This frame stands across a drone's fuselage and holds the rear end of the battery tray, the front end of the equipment deck, two power sockets and the main fuse. Measured from the centre plane and the ground line, the shell is about 187 mm wide inside and starts at height 87; a 50 mm wide tape, 0.5 mm thick with its glue, runs along the keel, and above 221 a hatch frame reaches 2.4 mm inward. The tray's tab is 80 wide and 4 thick with its underside at 111, and the deck is 136 wide and 3 thick with its underside at 156. The sockets are 34 x 17 at 42 to each side, height 214. The fuse has M3 screws 58 apart at height 239, and two 7.5 mm leads 18 apart between them. A thin sensor lead passes 76 out at 148. At 3 g the tray presses down with 75 N. We need 100 a year.

Everything that meets this frame crosses it or sits flat on it, so a flat plate does the job. I laser-cut it from 3 mm birch plywood, which is light, glues well and takes pronged nuts. The tray's 75 N rests on an edge 80 x 3 mm, which is only 0.3 MPa.

The outline follows the shell less 0.15 mm for glue, with a shallow notch over the keel tape and a deeper step above 221 for the hatch frame. The tray and the deck each lie on the lower edge of a taller opening, and a 14 mm strip is left between the two openings. The socket holes have 0.15 mm of glue room all round.

The plate ends at 231 except for a tab 72 mm wide that rises to 249 and carries the fuse. It has two 4.2 mm holes for the nuts and two of 9.5 mm for the leads. An 8 mm hole 76 out passes the sensor lead, and a second one on the other side keeps the plate symmetric.

The part in build123d (millimetres):

```python
"""Front bulkhead."""

import math
from bisect import bisect
from functools import cache
from itertools import accumulate
from build123d import *

BOND = 0.15  # glue line
PLY = 3
TAPE_W = 50
TAPE_T = 0.4
FUSELAGE = [  # station, half width, keel, crown, widest line, fullness above and below (2 is an ellipse)
    (0, 0, 141, 141, 141, 2, 2),
    (9, 28, 123, 165, 142, 2.1, 2.1),
    (35, 54, 105, 189, 145, 2.2, 2.2),
    (84, 79, 94, 214, 151, 2.4, 2.2),
    (150, 91, 89, 237, 158, 2.5, 2.2),
    (250, 95, 85, 255, 166, 2.5, 2.2),
    (416, 95, 86, 258, 171, 2.5, 2.2),
    (550, 91, 90, 256, 175, 2.5, 2.2),
    (680, 77, 103, 249, 181, 2.4, 2.2),
    (815, 59, 129, 244, 189, 2.3, 2.1),
    (950, 41, 158, 239, 199, 2.1, 2),
    (1080, 29, 176, 234, 205, 2, 2),
    (1193, 22.5, 186.5, 231.5, 209, 2, 2),
]
TAIL_END = FUSELAGE[-1][0]
WALL = 1.4
LINER = WALL + BOND  # what is bonded inside stands this far in from the outside
COAMING = (-8, 7, 3.8)  # its flange reaches under the shell and its ledge under the hatch, measured from the seam; its depth
FRONT_FRAME = 343
TRAY_Z = 111
TRAY_TAB = 40
DECK_Z = 156
DECK_HALF = 68
MAIN_PLUG = (34, 17)
MAIN_PLUG_AT = (42, 214)
FUSE, FUSE_Z, FUSE_EARS, FUSE_POLE = (50, 20, 18), 239, (58, 3), 9  # the main fuse's holder, on the face of the front bulkhead
TEE_NUT = 4.2
MAIN_LEAD = 7.5
AIRSPEED_WAY = (76, 148)  # where its lead runs beside the packs


def smooth(rows, t):
    """The values at t on curves that pass through the rows (t, values...) and never overshoot them."""
    t = min(max(t, rows[0][0]), rows[-1][0])
    k = min(bisect([r[0] for r in rows], t), len(rows) - 1) - 1
    rate = lambda i: [(v - u) / (rows[i + 1][0] - rows[i][0]) for u, v in zip(rows[i][1:], rows[i + 1][1:])]
    slope = lambda i: [2 * p * q / (p + q) if p * q > 0 else 0 for p, q in zip(rate(max(i - 1, 0)), rate(min(i, len(rows) - 2)))]
    h = rows[k + 1][0] - rows[k][0]
    s = (t - rows[k][0]) / h
    return [(1 + 2 * s) * (1 - s) ** 2 * a + s * (1 - s) ** 2 * h * p + s * s * (3 - 2 * s) * b + s * s * (s - 1) * h * q for a, b, p, q in zip(rows[k][1:], rows[k + 1][1:], slope(k), slope(k + 1))]


def oval(x, half, bottom, top, mid, above, below):
    """A section across x: two superelliptic arches that meet at the widest line."""
    edges = []
    for high, power in ((top - mid, above), (bottom - mid, below)):
        turns = [k * math.pi / 400 for k in range(401)]
        fine = [Vector(x, half * math.copysign(abs(math.cos(t)) ** (2 / power), math.cos(t)), mid + high * (math.sin(t) ** (2 / power) if 0 < k < 400 else 0)) for k, t in enumerate(turns)]
        run = [0, *accumulate((b - a).length for a, b in zip(fine, fine[1:]))]
        spots = [(bisect(run, s := run[-1] * k / 12) - 1, s) for k in range(1, 12)]
        points = [fine[0], *(fine[i] + (fine[i + 1] - fine[i]) * ((s - run[i]) / (run[i + 1] - run[i])) for i, s in spots), fine[-1]]
        ways = [Vector(0, 0, way * math.copysign(run[-1] / 12, high)) for way in (1, -1)]
        edges.append(Edge.make_spline(points, ways, parameters=list(range(13)), scale=False))
    return Wire(edges)


def girth(rows, x, inset=0.0):
    """The sizes of a round-nosed body at x, taken inset inside its skin."""
    table = [(math.sqrt(r[0]), *r[1:]) for r in rows]
    near = [(smooth(table, math.sqrt(max(x + inset * math.sin(a), 0))), inset * math.cos(a)) for a in (k * math.pi / 24 for k in range(-11, 12))]
    inner, outer = (min, max) if inset >= 0 else (max, min)
    return inner(s[0] - h for s, h in near), outer(s[1] + h for s, h in near), inner(s[2] - h for s, h in near), *near[11][0][3:]


def stations(first, last, count):
    """Stations that crowd toward a round nose."""
    return [first + (last - first) * ((k + 0.6) / (count + 0.6)) ** 2 for k in range(count + 1)]


def hull_sections(inset):
    return [oval(x, *girth(FUSELAGE, x, inset)) for x in stations(max(inset, 0), TAIL_END + 2 * bool(inset), 40)]


@cache
def hull(inset=0.0):
    """The fuselage as one solid; with an inset, a room that runs out of the tail."""
    return Solid.make_loft(hull_sections(inset))


def holes(d, spots):
    """Round holes in the open sketch."""
    with Locations(*spots):
        Circle(d / 2, mode=Mode.SUBTRACT)


def window(x0, x1, y0, y1, radius, mode=Mode.SUBTRACT):
    """A rounded opening in the open sketch."""
    with Locations(((x0 + x1) / 2, (y0 + y1) / 2)):
        RectangleRounded(x1 - x0, y1 - y0, radius, mode=mode)


def frame_outline(x, shoulder=None):
    """The inside of the fuselage at x, as a sketch of y and z; it is notched for the tapes, and above a shoulder for a coaming."""
    middle, half = girth(FUSELAGE, x)[3], TAPE_W / 2 + 8
    crown = (COAMING[2] + BOND, 100, shoulder, 300) if shoulder else (LINER + TAPE_T, half, middle, 300)
    with BuildSketch() as sketch:
        add(Plane.YZ.offset(x).to_local_coords(hull(LINER).intersect(Plane.YZ.offset(x) * Face.make_rect(800, 800)).faces()[0]))
        for depth, width, z0, z1 in ((LINER + TAPE_T, half, 0, middle), crown):
            with BuildSketch(mode=Mode.SUBTRACT):
                window(-width, width, z0, z1, 1, Mode.ADD)
                add(Plane.YZ.to_local_coords(Face(oval(0, *girth(FUSELAGE, x, depth)))), mode=Mode.SUBTRACT)
    return sketch.sketch


FUSE_SPOTS = [(-FUSE_EARS[0] / 2, 0), (FUSE_EARS[0] / 2, 0)]

with BuildPart() as part:
    with BuildSketch(Plane.YZ):
        add(frame_outline(FRONT_FRAME, 221))
        window(-100, 100, 231, 300, 1)
        window(-FUSE_EARS[0] / 2 - 7, FUSE_EARS[0] / 2 + 7, 210, FUSE_Z + FUSE[1] / 2, 4, Mode.ADD)
        holes(TEE_NUT, [(y, FUSE_Z) for y, _ in FUSE_SPOTS])
        holes(MAIN_LEAD + 2, [(-FUSE_POLE, FUSE_Z), (FUSE_POLE, FUSE_Z)])
        window(-TRAY_TAB - BOND, TRAY_TAB + BOND, TRAY_Z, DECK_Z - 14, 0.5)
        window(-DECK_HALF - BOND, DECK_HALF + BOND, DECK_Z, 198, 0.5)
        holes(8, [AIRSPEED_WAY, (-AIRSPEED_WAY[0], AIRSPEED_WAY[1])])
        for side in (1, -1):
            with Locations((side * MAIN_PLUG_AT[0], MAIN_PLUG_AT[1])):
                Rectangle(MAIN_PLUG[0] + 2 * BOND, MAIN_PLUG[1] + 2 * BOND, mode=Mode.SUBTRACT)
    extrude(amount=PLY)

result = part.part
```
